Between a robot's elbow and its forearm, this part carries a strain wave gear in front and its motor behind, and holds their spur gears in grease. Positions are from the gear's axis. The gear has a 70 mm pilot, 2.5 high, and six M5 on 101; its wheel (module 1, 56 teeth) lies 6 to 17 mm behind its flange. The motor has a 50 mm pilot, 3 high, and four M4 on 70; its shaft reaches 29 mm, with a 36-tooth pinion on the last 11. A 22 mm cable tube runs along the axis through a 22 x 32 x 7 seal. The elbow's face has M8 threads at (-43, ±45) and (58, ±46), and 6 mm dowels at (10, ±50). The load is at most 1,000 N m of bending, the peak of the elbow's drive, and 127 N m of peak torque. Forty a year.

The two gears set the centre distance, 1 x (56 + 36) / 2 = 46 mm, and also the thickness. At 36 mm the wheel lies 19 to 30 mm from the rear face and the pinion's teeth 18 to 29, so they share 10 mm.

Everything is bored from two opposite faces, so I mill it from 6061 plate in two set-ups; a casting would need the same bores and a pattern as well. The wheel's room is 62 mm wide and the pinion's 40. They run into each other where the teeth meet, and 5.5 mm of metal, 2.5 under the gear's pilot, closes the pinion's end. Behind the wheel's room sits the seal, which keeps grease from the cables.

The outline is 146 x 120 mm with 32 mm corners. The M8 heads are sunk 19 mm. In bending, two screws 90 mm from the other pair take 1,000 / (0.09 x 2) = 5.6 kN each, which an M8 can carry. One dowel hole is reamed to locate, and the other has 0.1 mm of play and only sets the angle.

The part in build123d (millimetres):

```python
"""A4 gear case."""

import math
from collections import namedtuple
from functools import cache
from types import SimpleNamespace as Sizes
from build123d import *

LEAD_IN = 0.5
PITCH = {3: 0.5, 4: 0.7, 5: 0.8, 6: 1, 8: 1.25, 10: 1.5, 12: 1.75, 16: 2}
TAP_DRILL = {3: 2.5, 4: 3.3, 5: 4.2, 6: 5, 8: 6.8, 10: 8.5, 12: 10.2, 16: 14}
FINE_PITCH = {8: 0.5, 16: 1.5}
CLEAR = {3: 3.4, 4: 4.5, 5: 5.5, 6: 6.6, 8: 9, 10: 11, 12: 14, 16: 18}
DOWEL_D = 6
DOWEL_LENGTH = 12
WRIST_MOTOR = Sizes(square=60, length=86, flange=5, corner=12, pilot=50, spigot=3, pcd=70, m=4, screw=12, shaft=11, key=4, collar=8, reach=29, plugs=(74, 0, 10))  # bearing 13, winding 38, brake 19, resolver 16
A4_GEAR = Sizes(ratio=50, flange=110, thick=8, pilot=70, body=92, length=40, pcd=101, m=5, count=6, out=64, out_pcd=40, out_m=5, shaft=30, collar=6, reach=18, key=5, sleeve=22, way=18, tail=52, lead=(1.2, 4))
WAVE_SPIGOT = 3
A4_MODULE, A4_TEETH, A4_PINION = 1, 56, 36
A4_OFFSET = A4_MODULE * (A4_TEETH + A4_PINION) / 2
GEAR_CASE_LENGTH = 36
GEAR_CASE, GEAR_CASE_SCREWS = (146, 120, 32), [(-43, -45), (-43, 45), (58, -46), (58, 46)]
GEAR_CASE_DOWELS = [(10, -50), (10, 50)]  # cut from the rear, where y is mirrored: the first locates, at y = 50 on the part, and the second clocks, at y = -50
X = Vector(1, 0, 0)
Z = Vector(0, 0, 1)
REMOVE = Mode.SUBTRACT


def flipped(plane):
    return Plane(plane.origin, plane.x_dir, -plane.z_dir)


def shifted(plane, x=0, y=0, z=0):
    return Plane(plane.from_local_coords((x, y, z)), plane.x_dir, plane.z_dir)


def polar(radius, angle):
    return radius * math.cos(math.radians(angle)), radius * math.sin(math.radians(angle))


def ring(pcd, count, start=0.5):
    return [polar(pcd / 2, 360 * (k + start) / count) for k in range(count)]


def outline(points, plane=Plane.XY):
    with BuildSketch(plane) as sketch:
        Polygon(*points, align=None)
    return sketch.sketch


def oblong(width, height, radius=0, plane=Plane.XY):
    with BuildSketch(plane) as sketch:
        if width == height == 2 * radius:
            Circle(radius)
        elif radius:
            RectangleRounded(width, height, radius)
        else:
            Rectangle(width, height)
    return sketch.sketch


def slab(width, height, z0, z1, radius=0, at=(0, 0), plane=Plane.XY, taper=0, mode=Mode.ADD):
    start = shifted(plane, *at, z0)
    extrude(oblong(width, height, radius, start if z1 > z0 else flipped(start)), abs(z1 - z0), taper=taper, mode=mode)


def spin(points, plane=Plane.XY, mode=Mode.ADD):
    """Revolves a half section, given as (diameter, height), about the plane's normal."""
    half = Plane(plane.origin, plane.x_dir, -plane.y_dir)
    revolve(outline([(d / 2, z) for d, z in points], half), Axis(plane.origin, plane.z_dir), mode=mode)


Cut = namedtuple("Cut", "kind plane d depth width height", defaults=(0, 0))


def holes(kind, plane, d, depth, points=((0, 0),)):
    return [Cut(kind, shifted(plane, *p), d, depth) for p in points]


def tap_drill_depth(m, depth):
    return depth + 2 * PITCH[m]


@cache
def cutter(kind, d, depth, width, height):
    with BuildPart() as room:
        if kind == "arc":
            with BuildSketch():
                with BuildLine(mode=Mode.PRIVATE) as middle:
                    CenterArc((0, 0), width, -height, 2 * height)
                SlotArc(middle.line.edge(), d)
            extrude(amount=depth, dir=-Z)
        elif width:
            slab(width, height, -depth, 0, d / 2)
        elif kind in ("tap", "fine"):
            core, end = (TAP_DRILL[d], tap_drill_depth(d, depth)) if kind == "tap" else (d - FINE_PITCH[d], depth + 2 * FINE_PITCH[d])
            spin([(0, 0), (d, 0), (d, -depth), (core, -depth), (core, -end), (0, -end - 0.3 * core)])
        elif kind == "seat":
            spin([(0, 0), (d + 2 * LEAD_IN, 0), (d, -LEAD_IN), (d, -depth), (0, -depth)])
        else:
            spin([(0, 0), (d, 0), (d, -depth), (0, -depth - 0.3 * d * (kind in ("drill", "ream")))])
    return room.part.solid()


def machine(cuts):
    """Takes the features off the piece that is being built."""
    if cuts:
        add([cutter(cut.kind, *cut[2:]).moved(cut.plane.location) for cut in cuts], mode=REMOVE)


def motor_seat(motor, plane, sunk=0):
    return holes("bore" if sunk else "seat", plane.offset(-sunk), motor.pilot, motor.spigot + 1 - sunk) + holes("tap", plane, motor.m, motor.screw - motor.flange + 2, ring(motor.pcd, 4))


GEAR_CASE_FRONT, GEAR_CASE_MIDDLE = Plane.XY.offset(GEAR_CASE_LENGTH), ((GEAR_CASE[0] - GEAR_CASE[1]) / 2, 0)
A4_MOTOR, A4_SEAL, A4_SEAL_AT = Plane((A4_OFFSET, 0, 0), X, -Z), (A4_GEAR.sleeve, 32, 7), 15
GEAR_CASE_CUTS = [*holes("seat", GEAR_CASE_FRONT, A4_GEAR.pilot, WAVE_SPIGOT),
                  *holes("pocket", GEAR_CASE_FRONT.offset(-WAVE_SPIGOT), 62, GEAR_CASE_LENGTH - WAVE_SPIGOT - A4_SEAL_AT),
                  *holes("seat", Plane.XY.offset(A4_SEAL_AT), *A4_SEAL[1:]),
                  *holes("pocket", Plane.XY.offset(A4_SEAL_AT - A4_SEAL[2]), A4_GEAR.sleeve + 3, A4_SEAL_AT - A4_SEAL[2] + 0.5),
                  *holes("tap", GEAR_CASE_FRONT, A4_GEAR.m, 14, ring(A4_GEAR.pcd, A4_GEAR.count)),
                  *holes("drill", GEAR_CASE_FRONT, CLEAR[8], GEAR_CASE_LENGTH, GEAR_CASE_SCREWS), *holes("spot", GEAR_CASE_FRONT, 14, 19, GEAR_CASE_SCREWS),
                  *holes("ream", flipped(Plane.XY), DOWEL_D, DOWEL_LENGTH / 2 + 1.5, GEAR_CASE_DOWELS[:1]),
                  *holes("drill", flipped(Plane.XY), DOWEL_D + 0.1, DOWEL_LENGTH / 2 + 1.5, GEAR_CASE_DOWELS[1:]),
                  *motor_seat(WRIST_MOTOR, A4_MOTOR), *holes("pocket", A4_MOTOR, A4_MODULE * (A4_PINION + 4), WRIST_MOTOR.reach + 1.5)]

with BuildPart() as case:
    slab(*GEAR_CASE[:2], 0, GEAR_CASE_LENGTH, GEAR_CASE[2], GEAR_CASE_MIDDLE)
    machine(GEAR_CASE_CUTS)

result = case.part
```
